We need the larger gear of the middle stage in a robot wrist's tilt drive. It sits on a shaft seat of 30.06 mm diameter (made to 30 u6, so 30.048 to 30.061 mm), with a key 8 mm wide whose top is 18 mm from the axis. Measure from the shoulder at the start of that seat. The seat is 24 mm long, and a bearing follows directly. On the other side, another gear's face turns 3 mm behind the shoulder and overlaps this one.

The driving pinion has 15 teeth of module 2, 20°, with a profile shift of +0.3. Its teeth run from -1 to 24 mm, and its axis is 98 mm away. On the pinion's shaft, a hub of 38 mm diameter ends at -1 mm and overlaps this gear's rim.

The gear passes 285 N m continuously and 570 N m at peak, both ways, in oil. It must not slip on its seat. Yearly need: 200.

The distance of 98 mm asks for 2 x 98 / 2 - 15 = 83 teeth. I give them a profile shift of -0.3, which balances the pinion's and keeps the standard centre distance.

The peak force on the teeth is 570 / 0.083 = 6.9 kN, on a face 20 mm wide. That calls for hard teeth, so the gear is 16MnCr5, turned, hobbed and carburised, with the bore ground afterwards.

The back is flat and stands against the shoulder, so the 3 mm to the neighbouring gear and the 1 mm to the hub on the pinion's shaft stay free. At the front a 56 mm hub adds 2.5 mm to the bore and ends 1.5 mm short of the bearing. The bore is 30.00 mm, for a shrink fit with 0.06 mm of interference. Over 22.5 mm it holds about 680 N m at a friction of 0.12. On the smallest seat this bore would have only 0.048 mm, which holds 540 N m and slips at the peak; a bore to H6 could leave 0.035 mm and 400 N m. So each bore must be ground 0.06 to 0.07 mm smaller than its own measured seat. To join them, the gear is warmed to 170 °C at most, which spares its hardness, and the shaft is chilled in liquid nitrogen; together that opens about 0.10 mm. The keyway, 18.3 mm deep from the axis, clears the key's top by 0.3 mm. A chamfer leads the bore onto the seat.

The part in build123d (millimetres):

```python
"""Axis 5 second wheel. It turns about z; the shaft's shoulder is at z = 160, and the bearing lies toward +z."""

import math
from typing import NamedTuple
from build123d import *

LEAD_IN = 0.8
CUTTER_R = 11  # inside corners of milled pockets


def polar(r, angle, about=(0, 0)):
    return about[0] + r * math.cos(math.radians(angle)), about[1] + r * math.sin(math.radians(angle))


class Gear(NamedTuple):
    module: float
    teeth: int
    shift: float
    z0: float
    z1: float
    backlash: float = 0.075  # this gear's share of its mesh's play, as hobbed

    @property
    def tip(self):
        return self.module * (self.teeth / 2 + 1 + self.shift)


def level(z):
    return Plane.XY.offset(z)


WHEEL_5B_BORE = 15
WHEEL_5B = Gear(2, 83, -0.3, 160, 180)
WHEEL_5B_BLANK = [(WHEEL_5B_BORE, 160, -LEAD_IN), (WHEEL_5B.tip, 160), (WHEEL_5B.tip, 180), (28, 180), (28, 182.5), (WHEEL_5B_BORE, 182.5)]


def outline(points):
    """A polygon; a third number rounds that corner, or chamfers it if negative."""
    with BuildSketch() as sketch:
        corners = [p[:2] for p in points]
        clockwise = sum(a[0] * b[1] - a[1] * b[0] for a, b in zip(corners, corners[1:] + corners[:1])) < 0
        Polygon(*(corners[::-1] if clockwise else corners), align=None)
        for x, y, r in (p for p in points if len(p) == 3):
            corner = sketch.vertices().sort_by_distance((x, y, 0))[0]
            fillet(corner, r) if r > 0 else chamfer(corner, -r)
    return sketch.sketch


def oblong(width, length, r=0, at=(0, 0)):
    with BuildSketch() as sketch:
        with Locations(at):
            if 2 * r >= min(width, length):
                SlotOverall(max(width, length), min(width, length), rotation=90 * (length > width))
            elif r:
                RectangleRounded(width, length, r)
            else:
                Rectangle(width, length)
    return sketch.sketch


def disc(r, at=(0, 0)):
    with BuildSketch() as sketch:
        with Locations(at):
            Circle(r)
    return sketch.sketch


def spun(points, plane=Plane.XY):
    """A profile (r, z) revolved about the plane's normal."""
    with BuildPart() as part:
        revolve(Plane.XZ * outline(points), Axis.Z)
    return plane.location * part.part


def prism(sketch, z0, z1, plane=Plane.XY, draft=0, edge=0):
    """A sketch extruded from z0 to z1 above a plane, with draft, and a radius on its far edge."""
    with BuildPart() as part:
        extrude(sketch, abs(z1 - z0), dir=(0, 0, 1), taper=draft)
        if edge:
            fillet(part.faces().sort_by(Axis.Z)[-1].edges(), edge)
        if z1 < z0:
            mirror(about=Plane.XY, mode=Mode.REPLACE)
    return plane.offset(z0).location * part.part


def cut(*tools):
    if tools:
        add(list(tools), mode=Mode.SUBTRACT)


def drill(groups):
    """Cuts holes; threads are plain at their major diameter, with the tap drill three pitches deeper."""
    tools = []
    for holes in groups:
        r, depth = holes.d / 2, holes.depth
        wall = [(0, 0), (r, 0), (r, -depth)]
        if holes.kind == "tap":
            r = (holes.d - holes.pitch) / 2
            wall += [(r, -depth), (r, -(depth := depth + 3 * holes.pitch))]
        point = 0 if holes.kind == "flat" else 0.6 * r
        tool = spun([*wall, (0, -depth - point)])
        tools += [place * tool for place in holes.places()]
    cut(*tools)


def cleared(seat):
    r, top = seat.size, seat.height
    if seat.mouth:
        return spun([(0, 0), (r, 0), (r, seat.mouth - LEAD_IN), (r + LEAD_IN, seat.mouth), (r + LEAD_IN, top), (0, top)], seat.floor)
    return prism(oblong(*r, CUTTER_R) if isinstance(r, tuple) else disc(r), 0, top, seat.floor)


def machine(seats):
    for seat in seats:
        cut(cleared(seat))


def toothed(gear):
    """The outline of a spur gear of 20 degrees, with a tooth on +x."""
    pitch_r, angle = gear.module * gear.teeth / 2, math.radians(20)
    base_r, root_r = pitch_r * math.cos(angle), gear.tip - 2.25 * gear.module
    thickness = gear.module * (math.pi / 2 + 2 * gear.shift * math.tan(angle)) - gear.backlash

    def half(r):
        roll = math.acos(min(base_r / r, 1))
        return math.degrees(thickness / (2 * pitch_r) + math.tan(angle) - angle - math.tan(roll) + roll)

    foot_r, step = max(base_r, root_r), 360 / gear.teeth
    radii = (foot_r, foot_r + 0.4 * (gear.tip - foot_r), gear.tip)
    edges = []
    for k in range(gear.teeth):
        for side in (-1, 1):
            edges.append(Edge.make_three_point_arc(*(polar(r, k * step + side * half(r)) for r in radii)))
            if foot_r > root_r:
                edges.append(Edge.make_line(*(polar(r, k * step + side * half(r)) for r in (root_r, foot_r))))
        edges.append(Edge.make_line(*(polar(gear.tip, k * step + side * half(gear.tip)) for side in (-1, 1))))
        edges.append(Edge.make_line(polar(root_r, k * step + half(root_r)), polar(root_r, (k + 1) * step - half(root_r))))
    return Face(Wire(edges))


WHEEL_5B_KEYWAY = (8, 18.3)
blank = WHEEL_5B_BLANK
gear = WHEEL_5B
keyway = WHEEL_5B_KEYWAY
holes = ()
seats = ()

with BuildPart() as gaps:
    extrude(level(gear.z0) * disc(gear.tip + 1), gear.z1 - gear.z0)
    extrude(level(gear.z0) * toothed(gear), gear.z1 - gear.z0, dir=(0, 0, 1), mode=Mode.SUBTRACT)
with BuildPart() as part:
    revolve(Plane.XZ * outline([(p[0] + 0.5 * (p[0] == gear.tip), *p[1:]) for p in blank]), Axis.Z)
    cut(gaps.part)
    if keyway:
        cut(prism(oblong(keyway[1], keyway[0], at=(keyway[1] / 2, 0)), min(p[1] for p in blank), max(p[1] for p in blank)))
    machine(seats)
    drill(holes)

result = part.part
```
